Please design the propeller that turns anticlockwise, seen from above, on a 1.4 kg quadcopter. There are two per aircraft, so 40,000 a year.

It should lift 3.5 N at 5,400 rpm for 0.055 N m, and 10 N at 9,000 rpm for 0.15 N m.

Take the top of the motor's hub as z = 0. That hub is 9 mm across, the motor itself 27 mm, and the motor's top face lies at −3 mm. A brass nut with an M6 right-hand thread belongs in the propeller: 7.6 mm across and 7 mm long from z = 0, with a hexagon of 9 mm across flats from 1.5 to 4.5 mm. The stud ends at 8.7 mm. A cap covers the top, from 5.5 to 13.6 mm: its 12.2 mm bore ends at 8.3 mm, and a 9 mm hollow above that takes the stud's end.

The next rotor's axis is 247.5 mm away. Under the tips the hull rises to 2 mm below z = 0. Owners will hit twigs and handle it with bare fingers.

A twisted blade at 40,000 a year means moulding. PA6 with 30% glass is stiff enough to hold its pitch and tough enough for twigs.

The two blades reach 119.5 mm, which leaves 8 mm to an equal neighbour. Seen from above, the blade is widest, 23 mm, at 43.5 mm radius and narrows to 8 mm at the tip. The blade angle falls from 24° to 11° over the same length, as the speed rises. The tip's lower edge stays 3 mm above z = 0, so it clears the hull by 5 mm.

At 9,000 rpm each blade, about 3.8 g centred 52 mm out, pulls with 0.0038 × 942² × 0.052 = 175 N. The blade therefore thickens from 1.1 mm at the tip to 3 mm at the root. The edges are 0.6 mm and blunt, for fingers and for filling the mould.

The 14.4 mm hub is moulded round the nut, whose hexagon takes torque and lift. A 12 mm spigot locates the cap.

The part in build123d (millimetres):

```python
"""Propeller CCW. The top of the motor's hub, the brief's z = 0, is at z = 28 here."""

import math
from build123d import *

BELL_HUB_D = 9
BELL_HUB_TOP = 28
STUD_D = 6
BLADE = [(5.5, 3.6, 31.2, -3.6, 28.3, 3), (24.5, 7.6, 36.3, -14.4, 25.1, 2.3), (43.5, 8.5, 36.1, -14.9, 25.6, 2), (62.5, 7.6, 34.7, -12.7, 27.4, 1.7),
         (81.5, 6.4, 33.8, -10.1, 29.1, 1.5), (100.5, 4.9, 33.4, -7.4, 30.5, 1.3), (119.5, 3.4, 33.1, -4.6, 31.6, 1.1)]
BLADE_EDGE = 0.6
HUB_D, HUB_Z, HUB_TOP, HUB_SPIGOT_D, HUB_SPIGOT_TOP, HUB_BORE = 14.4, 26.2, 33.5, 12, 36, 6.6
INSERT_D, INSERT_H, INSERT_FLATS, INSERT_WAIST = 7.6, 7, 9, (1.5, 4.5)  # moulded in: its hexagon takes torque and thrust


def tan(degrees):
    return math.tan(math.radians(degrees))


def post(d, z0, z1, at=(0, 0), draft=0.0):
    """A round post or hole, d across at z0, which narrows toward z1 by its draft."""
    plane, h = Plane((*at, z0), x_dir=(1, 0, 0), z_dir=(0, 0, z1 - z0)), abs(z1 - z0)
    return Solid.make_cone(d / 2, d / 2 - h * tan(draft), h, plane) if draft else Solid.make_cylinder(d / 2, h, plane)


def outline(points, plane=Plane.XY):
    return plane * Face(Wire.make_polygon([(*p, 0) for p in points]))


def section(points):
    """Half a section, as (radius, z), to revolve about Z."""
    return outline(points, Plane.XZ)


def camber_point(row):
    """The control point of a section's camber line, which is arched by 4% of the chord."""
    _, lead, lead_z, trail, trail_z, _ = row
    return lead * 0.6 + trail * 0.4, lead_z * 0.6 + trail_z * 0.4 + 0.08 * (lead - trail)


def blade_section(row):
    r, lead, lead_z, trail, trail_z, thick = row
    (mid, mid_z), half = camber_point(row), BLADE_EDGE / 2
    top, bottom = ([(r, trail, trail_z + s * half), (r, mid, mid_z + s * (thick - half)), (r, lead, lead_z + s * half)] for s in (1, -1))
    return Wire([Edge.make_bezier(*top), Edge.make_line(top[2], bottom[2]), Edge.make_bezier(*bottom[::-1]), Edge.make_line(bottom[0], top[0])])


def make_hub_insert():
    with BuildPart() as part:
        add(post(INSERT_D, 0, INSERT_H))
        with BuildSketch(Plane.XY.offset(INSERT_WAIST[0])):
            RegularPolygon(INSERT_FLATS / 2, 6, major_radius=False)
        extrude(amount=INSERT_WAIST[1] - INSERT_WAIST[0])
        add(post(STUD_D, 0, INSERT_H), mode=Mode.SUBTRACT)  # M6
    return part.part


blade = Solid.make_loft([blade_section(row) for row in BLADE])
r, spigot, top, waist = HUB_D / 2, HUB_SPIGOT_D / 2, HUB_SPIGOT_TOP, (HUB_Z + HUB_TOP) / 2
with BuildPart() as part:
    revolve(section([(0, HUB_Z), (r - 0.15, HUB_Z), (r, waist), (r - 0.15, HUB_TOP), (spigot, HUB_TOP), (spigot, top), (0, top)]), Axis.Z)
    with PolarLocations(0, 2):
        add(blade)
    add([Pos(0, 0, BELL_HUB_TOP) * make_hub_insert(), post(HUB_BORE, HUB_Z, top), post(BELL_HUB_D + 0.5, HUB_Z, BELL_HUB_TOP)], mode=Mode.SUBTRACT)

result = part.part
```
